- Two of these hold the plates of a gauge movement apart: 100,000 a year.
- The inner faces of the plates must stand 7.0 mm apart. Each plate is 0.8 mm thick, with a 1.7 mm hole for the pillar.
- The joint is permanent and must not turn or loosen.
- On one of the two, the end of a fine bronze ribbon, 0.8 mm wide, is hooked half round the body and soft soldered. The ribbon's centre is 5 mm from the rear plate.
- Loads: under 1 N in service; the force of closing the joint is the worst it sees.
- Both ends should be alike, so that it can't be fitted the wrong way round.

The shoulders set the plate spacing, so the body is one plain cylinder, 7.0 mm long. At 3 mm diameter it leaves a 0.65 mm ring of contact round each 1.7 mm hole. That seats the plate square and supports it while the end is struck.

Each end has a 1.6 mm neck through the plate, then metal that is staked to a head 2.55 mm across and 0.4 mm high. That is cheaper than two screws and can't work loose.

A part this simple, at 100,000 a year, is headed from wire with almost no waste. It needs no undercut before staking. C260 brass is ductile enough to be headed and then staked, and it takes soft solder, so the ribbon can be fixed straight to the plain body.

The part in CadQuery (millimetres):

```python
"""Pillar."""

import cadquery as cq

PLATE_T = 0.8
PLATE_GAP = 7
PILLAR_D, PILLAR_HOLE, STAKE_PLAY, STAKE_H = 3, 1.7, 0.1, 0.4
PILLAR_END = [(PILLAR_HOLE - STAKE_PLAY, PLATE_T), (1.5 * PILLAR_HOLE, STAKE_H)]
PILLAR_STEPS = [-PLATE_T - STAKE_H, *PILLAR_END[::-1], (PILLAR_D, PLATE_GAP), *PILLAR_END]


def stepped(start, *steps):
    """A round piece along z from start; each step is (diameter, length)."""
    piece = cq.Workplane("XY")
    for d, length in steps:
        piece = piece.union(
            cq.Workplane("XY").workplane(offset=start).circle(d / 2).extrude(length)
        )
        start += length
    return piece


result = stepped(*PILLAR_STEPS)
```
